Design the front half of a small classroom robot's housing; 6,000 a year. Datum: middle of the wheel axle, x along it, y rearward, z up.

- Rear half: meets it at y = 0. Skin there: a barrel along x, radius 39.5 at the middle and 36.6 at x = ±42.5, and a neck up to radius 34.8 at z = 54. Underneath, a scoop of radius 100 sinks 0.7 into the barrel's middle. Two grooves 1.7 deep in the inner half of its lower edge, x = ±23 to ±35, can take tongues.
- Drive end discs: 70 across, x = ±37.8 to ±39.6, each with a slot 3 wide from radius 32 at its foremost point.
- Wheel connectors: turn inside the barrel's ends, 65.8 across at their backs, x = ±42.
- Top connector: 65 across, 12 deep, face at z = 54, rim rebated 1.8 deep to radius 30.6 between four 21-wide lands. Each land has a prong on one side of its middle and, on the other (anticlockwise from above), a notch 6.8 wide and 10.3 deep, open at the rim. A child leans on it with 100 N.
- Four 2.9 screws from behind at x = ±31, z = ±28. They clamp a carrier ending at y = -7; tips reach y = -15.8.
- Sensor board: front face y = -28, 2.2 screws at x = ±19, z = -16.5 and 12.5.
- Window: 66 x 16.5, round-ended, centred at z = -3, its tongue 18.6 to 11.6 wide, reaching z = -27.
- Pulse-shaped light guide: 20.9 x 16.3, stroke 1.5, at z = 17.

Users must see which way each drive turns.

This is a visible, curved cover with many bosses, so I mould it in ABS with a 2 mm wall, 1.3 at the deepest of the scoop underneath, pulled straight forward from the seam. The barrel's ends and the top mouth would lie along that pull, so their ring faces become cones of 3 degrees.

A lip 1.6 thick at the wall and 1.4 at its inner edge lies in the connector's rebates and keeps it from lifting out. A ledge 1.5 thick under its back takes the lean. Even with all 100 N on this half at the ledge's inner edge, 4.2 mm from the wall, bending spread evenly over about 100 mm of arc is 6 x 100 x 4.2 / (100 x 1.5²) = 11 MPa.

Grooves take the end discs, and a key in each slot stops the disc turning. The screw bosses end at y = -7, with pilots 15.3 deep, longer than the screws reach. The sensor board's bosses end at y = -28.

Two tongues 1.5 high and 11.6 long on the lower seam line up the halves. The window and light openings leave 0.1 a side. A chevron and an arrowhead sunk 0.3 on each side of the window, from z = -5.4 to -13, point down and show forward drive, in which the wheel's front runs down. I put none above them: a mirrored pair would point up as well, and users couldn't see which way a drive turns.

CAD program (build123d, mm):

```python
"""Front shell."""

import math
from functools import cache
from build123d import *

FACE = 54  # from the middle of the axle to the top connector's face
WAIST_R = 39.5
NECK_WAIST_R = 39.35
MOUTH_R = 34.8  # at a connector face
NECK_FROM = 2.5
BARREL_END = 42.5
WALL = 2
EDGE, CREASE = 0.9, 3
SCOOP_R, SCOOP_DEPTH = 100, 0.7
DRAFT = 1
PLAY = 0.1  # a side, where two mouldings meet
DISH = 3  # ring faces that lie along a shell's pull are shallow cones
SHELL_SCREWS = [(x, z) for x in (-31, 31) for z in (-28, 28)]
SHELL_BOSS_D = 6
SHELL_JOINT = 7
SHELL_PILOT_L = 15.3
LIP_H, LIP_INSET, LIP_FROM, LIP_TO = 1.5, 1.05, 23, 35  # tongue along the lower seam
GUARD_R = 33.8  # the shell's end laps the turning connector, 0.9 clear of it
ARROW_X, ARROW_DEPTH, DROP_R, DROP_TIP = 37.2, 0.3, 3, 4.5  # sunk arrows beside the window, which point down for forward drive
CHEVRON = [(3.1, 2.4), (0, 3.9), (0, 5.3), (3, 3.7)]  # one half, (across, along)
ARROWHEAD = [(2.8, 5), (0, 6.6), (0, 10), (1.9, 7.8)]
PLATE_R = 32.5
PLATE_DEPTH = 12
PLATE_WALL = 1.7
KEY_W = 6.6
NOTCH_DEPTH = PLATE_DEPTH - PLATE_WALL
LAND_W, REBATE_R, REBATE_DEPTH = 21, 30.6, 1.8
LIP_T = REBATE_DEPTH - PLAY
LEDGE_R, LEDGE_T = 30.5, 1.5
BOSS_D = 4.8
ST22_PILOT = 1.7
ST29_PILOT = 2.3
WINDOW_W, WINDOW_H, WINDOW_Z = 66, 16.5, -3
TONGUE_ROOT_W, TONGUE_TIP_W, TONGUE_Z, TONGUE_BLEND = 18.6, 11.6, -27, 6
PULSE_Z, PULSE_W, PULSE_H, PULSE_FOOT, PULSE_PEAK, STROKE = 17, 21, 16.4, 3.5, 2.5, 1.6
SENSOR_Y = -28
SENSOR_SCREWS = [(x, z) for x in (-19, 19) for z in (-16.5, 12.5)]
POD_FROM = -15
POD_TO = 32
POD_LOW = 31.3
POD_HIGH = 43.3
POD_CORNER = 4
PANEL_Y = 39
CHASSIS_Y = 11.7
CHASSIS_T = 1.8
CHASSIS_BACK = CHASSIS_Y + CHASSIS_T
END_PLATE_AT, END_PLATE_T, END_PLATE_R, END_KEY_W, END_KEY_R = 37.8, 1.8, 35, 3, 32
HIGH = (Align.CENTER, Align.CENTER, Align.MAX)
FRONT = Plane.XZ  # looks to -y
BACK = Plane(origin=(0, 0, 0), x_dir=(-1, 0, 0), z_dir=(0, 1, 0))
TOP_FACE = Pos(0, 0, FACE)


def slope(degrees):
    return math.tan(math.radians(degrees))


def turned(points):
    """A body of revolution about z, from its (radius, height) corners."""
    with BuildPart() as body:
        with BuildSketch(Plane.XZ):
            Polygon(*points, align=None)
        revolve(axis=Axis.Z)
    return body.part


def post(d, start, end, draft=DRAFT):
    """A round boss along z, d across at its start and widening toward its end."""
    return turned([(0, start), (d / 2, start), (d / 2 + abs(end - start) * slope(draft), end), (0, end)])


def deep_pilot(mouth, floor):
    """A drafted pilot hole for a 2.9 screw."""
    return post(ST29_PILOT + 0.05, mouth, floor, -0.6)


def dished(radius, height, way):
    """The corner, 5 further in, of a ring face that leans by DISH."""
    return radius - 5, height + way * 5 * slope(DISH)


def arcs(inner, outer, land, base, height):
    """The four arcs of a ring that lie between the lands at the prongs."""
    with BuildPart() as ring:
        with BuildSketch(Plane.XY.offset(base)):
            Circle(outer)
            Circle(inner, mode=Mode.SUBTRACT)
            Rectangle(land, 3 * outer, mode=Mode.SUBTRACT)
            Rectangle(3 * outer, land, mode=Mode.SUBTRACT)
        extrude(amount=height)
    return ring.part


def mouth_opening():
    """The opening for a connector plate in a shell; the lip that is left lies in the plate's rebates."""
    with BuildPart() as opening:
        with Locations((0, 0, 0.5)):
            Cylinder(PLATE_R + 0.25, 3, align=HIGH, rotation=(0, 0, 45))
        add(arcs(REBATE_R + 0.3, MOUTH_R, LAND_W + 0.4, 1, -4), mode=Mode.SUBTRACT)
    return opening.part


def mouth_ledge(thickness=LEDGE_T):
    """The ledge under a connector plate's back"""
    level = lambda r: (r - PLATE_R - 0.5) * slope(DISH) - PLATE_DEPTH - PLAY
    inner, outer = level(LEDGE_R), level(MOUTH_R + 0.7)
    return turned([(LEDGE_R, inner), (MOUTH_R + 0.7, outer), (MOUTH_R + 0.7, inner - thickness - 0.4), (LEDGE_R, inner - thickness)])


def mouth_notches(count=4):
    """The connector's notches run on through the shell's wall."""
    with BuildPart() as cuts:
        with BuildSketch(Plane.XY):
            with PolarLocations(0, count):
                with Locations((MOUTH_R, KEY_W / 2 - 0.1)):
                    Rectangle(6, KEY_W + 0.9)
        extrude(amount=-NOTCH_DEPTH - 0.1, taper=2)
    return cuts.part


def bulge(at, waist, inset=0):
    return waist - (waist - MOUTH_R) * (at / FACE) ** 2 - inset


def barrel_solid(start, end, waist, inset, edge=0, steps=()):
    """A bulged barrel about z. steps: further (radius, height) corners past its end, and past its start if it is symmetric."""
    arc = [(bulge(s, waist, inset), s) for s in (start, (start + end) / 2, end)]
    above, below = [arc[2], *steps], [arc[0], *[(r, -s) for r, s in steps if start == -end]]
    with BuildPart() as barrel:
        with BuildSketch(Plane.XZ) as outline:
            with BuildLine():
                ThreePointArc(*arc)
                Polyline(*above, (0, above[-1][1]), (0, below[-1][1]), *below[::-1])
            make_face()
            if edge:
                fillet([v for v in outline.vertices() if abs(v.X - arc[2][0]) < 0.001], edge)
        revolve(axis=Axis.Z)
    return barrel.part


@cache
def barrel(inset=0):
    """The barrel on the axle, or a layer that lies inset below its skin."""
    end = BARREL_END - inset
    with BuildPart() as body:
        add(barrel_solid(-end, end, WAIST_R, inset, 0 if inset else 0.5, [dished(bulge(end, WAIST_R, inset), end, -1)]), rotation=(0, 90, 0))
    return body.part


@cache
def neck(inset=0, past=0):
    return barrel_solid(NECK_FROM, FACE + past, NECK_WAIST_R, inset, 0 if inset else EDGE, [dished(MOUTH_R - inset, FACE + past, -1)])


@cache
def body_solid(inset=0, rear=False):
    """The skin of the barrel and its necks; the rear half has two necks."""
    with BuildPart() as body:
        add(barrel(inset))
        add(neck(inset))
        if rear:
            add(neck(inset), rotation=(-90, 0, 0))
        if not inset:
            fillet(body.edges().filter_by(GeomType.BSPLINE), CREASE)
    return body.part


@cache
def body_room(rear=False):
    """The room inside, with a groove for each drive's end plate"""
    a, b, under = END_PLATE_AT - PLAY, END_PLATE_AT + END_PLATE_T + PLAY, FACE - LIP_T
    steps = [(33, a - 1.6), (33, a - 0.1), (END_PLATE_R + PLAY, a), (END_PLATE_R + PLAY, b), (GUARD_R, b + 0.1), (GUARD_R, BARREL_END + 1)]
    neck_room = barrel_solid(NECK_FROM, under, NECK_WAIST_R, WALL, steps=[dished(MOUTH_R - WALL, under, 1)])
    with BuildPart() as room:
        add(barrel_solid(1.8 - a, a - 1.8, WAIST_R, WALL, steps=steps), rotation=(0, 90, 0))
        add(neck_room)
        if rear:
            add(neck_room, rotation=(-90, 0, 0))
    return room.part


def pod_outline(inset=0):
    with BuildSketch() as outline:
        with Locations(((POD_FROM + POD_TO) / 2, (POD_LOW + POD_HIGH) / 2)):
            RectangleRounded(POD_TO - POD_FROM - 2 * inset, POD_HIGH - POD_LOW - 2 * inset, POD_CORNER - inset)
    return outline.sketch


def pod(inset, face, length):
    """Rear half only: a pod for the controls, or its room, drawn from its face toward the seam"""
    with BuildPart() as body:
        extrude(BACK.offset(face) * pod_outline(inset), amount=-length, taper=-0.6)
    return body.part


def half_shell(side):
    """The wall on one side of the seam, with the top mouth, the keys for the end plates and the scoop underneath."""
    with BuildPart() as ledge:
        with Locations(TOP_FACE):
            add(mouth_ledge())
        if side > 0:  # rear half only: a way in for the controls' circuit board under the top connector
            with BuildSketch(Plane.XY.offset(POD_LOW)):
                with Locations((-(POD_FROM + POD_TO) / 2, 0)):
                    Trapezoid(POD_TO - POD_FROM - 1, PANEL_Y, 90 - DRAFT, align=(Align.CENTER, Align.MIN))
            extrude(amount=FACE, mode=Mode.SUBTRACT)
    with BuildPart() as shell:
        add(body_solid(0, side > 0))
        if side > 0:
            add(pod(0, PANEL_Y, PANEL_Y - CHASSIS_BACK))
        add(body_room(side > 0), mode=Mode.SUBTRACT)
        with Locations(TOP_FACE):
            add(mouth_opening(), mode=Mode.SUBTRACT)
        add(ledge.part)
        with Locations(TOP_FACE):
            add(mouth_notches(), mode=Mode.SUBTRACT)
        split(bisect_by=Plane.XZ, keep=Keep.TOP if side < 0 else Keep.BOTTOM)
        with Locations(*[(end * (END_PLATE_AT + END_PLATE_T / 2), side * (END_KEY_R + 2), 0) for end in (-1, 1)]):
            Box(END_PLATE_T + 1, 3.6, END_KEY_W - 0.2)
        with Locations(Location((0, 0, SCOOP_DEPTH - WAIST_R - SCOOP_R), (-90 * side, 0, 0))):
            add(post(2 * SCOOP_R, 0, 30, 0.6), mode=Mode.SUBTRACT)
    return shell.part


def seam_lip(inset, height):
    """Two strips of the wall's inner half along the lower seam."""
    arc = lambda depth: [(x, -bulge(x, WAIST_R, depth)) for x in (LIP_FROM + inset - 1, LIP_TO - inset + 1)]
    with BuildPart() as lip:
        with BuildSketch(BACK):
            Polygon(*arc(inset), *arc(WALL + 1.35 - inset)[::-1], align=None)
            mirror(about=Plane.YZ)
        extrude(amount=height, dir=(0, 1, 0))
    return lip.part


def window_outline(grow=0):
    root = WINDOW_Z - WINDOW_H / 2
    with BuildSketch(FRONT) as outline:
        with Locations((0, WINDOW_Z)):
            SlotOverall(WINDOW_W, WINDOW_H)
        Polygon((-TONGUE_ROOT_W / 2, root), (-TONGUE_TIP_W / 2, TONGUE_Z), (TONGUE_TIP_W / 2, TONGUE_Z), (TONGUE_ROOT_W / 2, root), align=None)
        fillet([v for v in outline.vertices() if abs(abs(v.X) - TONGUE_ROOT_W / 2) < 0.01], TONGUE_BLEND)
        fillet(outline.vertices().group_by(Axis.Y)[0], 1.5)
        if grow:
            offset(amount=grow)
    return outline.sketch


def pulse_outline(grow=0):
    reach, rise = (PULSE_W - STROKE) / 2, (PULSE_H - STROKE) / 2
    half = [(-reach, 0), (-PULSE_FOOT, 0), (-PULSE_PEAK, rise), (0, rise)]
    path = [(x, PULSE_Z + z) for x, z in half + [(-x, -z) for x, z in half[::-1]]]
    with BuildSketch(FRONT) as outline:
        for a, b in zip(path, path[1:]):
            SlotCenterPoint(((a[0] + b[0]) / 2, (a[1] + b[1]) / 2), b, STROKE + 2 * grow)
    return outline.sketch


def arrows_outline():
    """On each side a drop that points to its wheel, above a chevron and an arrowhead that point down, as the wheel's front runs in forward drive."""
    touch = Vector(DROP_R, 0).rotate(Axis.Z, math.degrees(math.acos(DROP_R / DROP_TIP)))
    with BuildSketch() as mark:
        Circle(DROP_R)
        Polygon((0, 0), (DROP_TIP, 0), touch, align=None)
        mirror(about=Plane.XZ)  # the drop only
        for half in (CHEVRON, ARROWHEAD):
            Polygon(*[(x, -z) for x, z in half], align=None)
            Polygon(*[(-x, -z) for x, z in half[::-1]], align=None)
    with BuildSketch(FRONT) as outline:
        with Locations((ARROW_X, WINDOW_Z)):
            add(mark.sketch)
        mirror(about=Plane.YZ)
    return outline.sketch


def forward(outline, grow=0):
    """An outline drawn out through the body's front, with draft; it has its true size at the skin."""
    back, front = WAIST_R / 2, WAIST_R + 5
    with BuildPart() as prism:
        loft([Pos(0, -y, 0) * outline(grow + (WAIST_R - 3 - y) * slope(DRAFT)) for y in (back, front)], ruled=True)
    return prism.part


def straight(sketch):
    with BuildPart() as prism:
        extrude(sketch, amount=WAIST_R + 5, dir=(0, -1, 0))
    return prism.part


def on_front(spots):
    return Locations(*[Location(FRONT) * Pos(*spot) for spot in spots])


@cache
def make_front_shell():
    with BuildPart() as bosses:
        with on_front(SHELL_SCREWS):
            add(post(SHELL_BOSS_D - 0.2, SHELL_JOINT, WAIST_R, 0.7))
        with on_front(SENSOR_SCREWS):
            add(post(BOSS_D - 0.2, -SENSOR_Y, WAIST_R))
        add(body_solid(WALL / 2), mode=Mode.INTERSECT)
    with BuildPart() as shell:
        add(half_shell(-1))
        add(bosses.part)
        add(seam_lip(LIP_INSET + 0.15, LIP_H))
        with on_front(SHELL_SCREWS):
            add(deep_pilot(SHELL_JOINT, SHELL_JOINT + SHELL_PILOT_L), mode=Mode.SUBTRACT)
        with on_front(SENSOR_SCREWS):
            add(post(ST22_PILOT + 0.05, -SENSOR_Y, 5.5 - SENSOR_Y, -0.6), mode=Mode.SUBTRACT)
        add(forward(window_outline, PLAY), mode=Mode.SUBTRACT)
        add(straight(pulse_outline(PLAY / 2)), mode=Mode.SUBTRACT)
        add(straight(arrows_outline()) - barrel(ARROW_DEPTH), mode=Mode.SUBTRACT)
    return shell.part


result = make_front_shell()
```
